Frame plate of a robotic hand; 1,000 a year. Datum: middle of the lower edge, x toward the thumb, y up.

Knuckles (x, y, lean thumbward): −40.5, 81.5, −8°; −18, 91, −2°; 6.5, 97, 0°; 31, 87.5, 5°; 57, 39, 58°.

On each digit's line, from its knuckle:
- servo shaft 30 back, offset thumbward 1.5, 5, 0.5, 0.5, 0.5; the 22.8 × 12.2 case passes through, centred 35.3 back, ear holes 27.8 apart, 2.5 from the case. Its rod loads it with up to 50 N along the digit, 18 mm behind the plate.
- bracket, 5.3 off the line away from the thumb: 2 mm dowel hole at 0, M2.5 threads 4.4 and 11.2 back, key 4 × 1.5 at 18.3 back. Its ear passes 3.7 ahead.
- the finger swings through the plate's plane from 0.5 thumbward.

Wrist: M3 at (±13, 4.5), slots 2.5 wide at x = ±6.5. Cover posts, M3: (17.5, 57.5), (−21.5, 47.5), (11, 27.5). Five leads need tying.

Everything sits on one plane, so one laser-cut plate places all five digits. It is 6061-T6, 2.28 mm thick, because it must hold threads.

The servos' ear screws lie too near the case for a nut and spanner, so their holes are tapped M2, nearly six turns. A rod's 50 N at 18 mm pulls on a screw with about 50 × 18 / 27.8 = 32 N.

The windows are 23.8 × 12.7. That leaves 0.5 mm at each end of the case, too little for the 1.2 mm lead, so the lead goes through first, with the case tipped. For each bracket a dowel hole, reamed 0.02 tight, fixes the place. The key's slot is 0.2 wider than the key and longer than it, so it only sets the angle.

At each knuckle the plate ends in a tab. It stops 3 mm past the knuckle, 0.7 short of the bracket's ear, and 0.2 mm short of the digit's line, so the finger swings past its side.

Two legs, 2.35 wide, stand in the wrist's slots and locate the hand before it is bolted. Two pairs of 3.2 mm holes take cable ties.

The part in CadQuery (millimetres):

```python
"""Carrier."""

import cadquery as cq

PLATE = 3.04  # phalanges and foot plate
SHEET = 1.52  # lid, wrist bracket and knuckle brackets
CARRIER_T = 2.28
CLEAR = {2: 2.2, 2.5: 2.7, 3: 3.2}  # clearance holes
MOUTH = 0.3  # lead-in chamfer of the pivot bores, dowel holes and screw ports
CLINCH_EDGE = 4.8
CLINCH_PITCH = 6.8
MICRO = dict(length=22.8, width=12.2, holes=27.8, axis=6.1, window=23.8)
WINDOW_PLAY = 0.5
WRIST_SLOT_X = 6.5
WRIST_SLOT_W = 2.5
SLOT_PLAY = 0.15  # of the carrier's legs
PALM_LIFT = 4  # carrier above the horn
WRIST_SCREWS = [(-13, 4.5), (13, 4.5)]
COVER_SCREWS = [(17.5, 57.5), (-21.5, 47.5), (11, 27.5)]
MIDDLE_LAP = 1.3
LAP_PLAY = 0.15
FLANGE_T = 0.8
Z_SPACER = (7, 6)
DOWEL_D = 2
DOWEL_PRESS = 0.02
WEB_FROM = -16
KEY_W = 4
KEY_PLAY = 0.2
KEY_ROOM = 0.6
BRACKET_SCREWS = [WEB_FROM + CLINCH_EDGE + k * CLINCH_PITCH for k in (0, 1)]
TAB_TOP, TAB_LEFT, TAB_RIGHT, THUMB_TAB_LEFT = 3, -11, -0.2, -13.5
SERVO_BACK = -30  # servo's shaft along the digit
FACE = PLATE / 2
THIN_SLEEVE = MIDDLE_LAP + LAP_PLAY
Z_LINK_TOP = -FACE - FLANGE_T
LINK_BUSH_L = THIN_SLEEVE + FLANGE_T
SPACER_TOP = Z_LINK_TOP - LINK_BUSH_L
EAR_Z = SPACER_TOP - Z_SPACER[1] - SHEET
WEB_Z = (EAR_Z + FACE) / 2
WIRE = 1.2
PALM_TIES = {"Finger tie": (-10.5, 32.5, 3), "Thumb tie": (3, 32.5, 2)}  # x, y and the leads that it holds to the carrier
RIBBON_W = 3 * WIRE
TIE_HOLE_OUT = 1


def spot(place, x=0, y=0):
    return (place * cq.Location((x, y, 0))).toTuple()[0][:2]


class Digit:
    """The places of one digit's knuckle and servo on the carrier."""

    def __init__(self, knuckle, fan, servo_side):
        self.flat = cq.Location((*knuckle, 0), (0, 0, -fan))
        self.window = self.flat * cq.Location((servo_side, SERVO_BACK, 0), (0, 0, 90))

    def corner(self, across, along, radius):
        return (*spot(self.flat, across, along), radius)

    def tab(self, right, left, edge=TAB_LEFT):
        """The carrier's corners round this knuckle, between shoulders that lie right and left along the digit."""
        return [self.corner(TAB_RIGHT, right, 1.5), self.corner(TAB_RIGHT, TAB_TOP, 1), self.corner(edge, TAB_TOP, 1), self.corner(edge, left, 1.5)]


LITTLE = Digit((-40.5, 81.5), -8, 1.5)
RING = Digit((-18, 91), -2, 5)
MIDDLE = Digit((6.5, 97), 0, 0.5)
INDEX = Digit((31, 87.5), 5, 0.5)
THUMB = Digit((57, 39), 58, 0.5)
DIGITS = [LITTLE, RING, MIDDLE, INDEX, THUMB]
BRACKET_HOLES = [spot(d.flat, WEB_Z, x) for d in DIGITS for x in BRACKET_SCREWS]
DOWEL_HOLES = [spot(d.flat, WEB_Z) for d in DIGITS]
TIE_HOLES = [(x + s * (RIBBON_W / 2 + TIE_HOLE_OUT), y) for x, y, _ in PALM_TIES.values() for s in (-1, 1)]
CARRIER_OUTLINE = [(-23, 0, 3), (23, 0, 3), (46, 22.5, 2), *THUMB.tab(-12, -4, THUMB_TAB_LEFT), (39, 49.5, 1.5), (38.5, 66.5, 3), *INDEX.tab(-12, -10), (11, 87, 2),
                   *MIDDLE.tab(-10, -10.5), *RING.tab(-5, -14), *LITTLE.tab(-5, -10), (-46, 47, 30), (-42, 30.5, 15)]


def rounded(corners):
    """A face through corners (x, y, radius)."""
    sketch = cq.Sketch().polygon([c[:2] for c in corners + corners[:1]])
    for x, y, radius in corners:
        sketch = sketch.vertices(cq.selectors.NearestToPointSelector((x, y, 0))).fillet(radius).reset()
    return sketch


def servo_cutout(servo, hole):
    """The window and the ear holes of a hobby servo."""
    middle = servo["axis"] - servo["length"] / 2
    return (
        cq.Workplane("XY", origin=(middle, 0, 0))
        .rect(servo["window"], servo["width"] + WINDOW_PLAY)
        .extrude(CARRIER_T)
        .edges("|Z")
        .fillet(0.8)
        .pushPoints([(-servo["holes"] / 2, 0), (servo["holes"] / 2, 0)])
        .circle(hole / 2)
        .extrude(CARRIER_T)
    )


carrier = (
    cq.Workplane("XY")
    .placeSketch(rounded(CARRIER_OUTLINE))
    .extrude(CARRIER_T)
    .pushPoints([(-WRIST_SLOT_X, 0), (WRIST_SLOT_X, 0)])  # legs that stand in the wrist bracket's slots
    .rect(WRIST_SLOT_W - SLOT_PLAY, 2 * (PALM_LIFT - SHEET))
    .extrude(CARRIER_T)
)

servo_window = servo_cutout(MICRO, 2).val()  # M2
key_slot = (  # slot for each knuckle bracket's key
    cq.Workplane("XY", origin=(WEB_Z, WEB_FROM - SHEET, 0))
    .rect(KEY_W + KEY_PLAY, 2 * (SHEET + KEY_ROOM))
    .extrude(CARRIER_T)
    .val()
)
for d in DIGITS:
    carrier = carrier.cut(cq.Workplane(obj=servo_window.moved(d.window)))
    carrier = carrier.cut(cq.Workplane(obj=key_slot.moved(d.flat)))

carrier = (
    carrier.faces(">Z")
    .workplane(origin=(0, 0, 0))
    .pushPoints(BRACKET_HOLES)
    .hole(CLEAR[2.5])
    .pushPoints(TIE_HOLES + COVER_SCREWS + WRIST_SCREWS)
    .hole(CLEAR[3])
)

# reamed dowel holes with a lead-in, from the underside
dowel_hole = DOWEL_D - DOWEL_PRESS
carrier = (
    carrier.copyWorkplane(cq.Workplane(cq.Plane((0, 0, 0), (1, 0, 0), (0, 0, -1))))
    .pushPoints([(x, -y) for x, y in DOWEL_HOLES])
    .cskHole(dowel_hole, dowel_hole + 2 * MOUTH, 90)
)

result = carrier
```
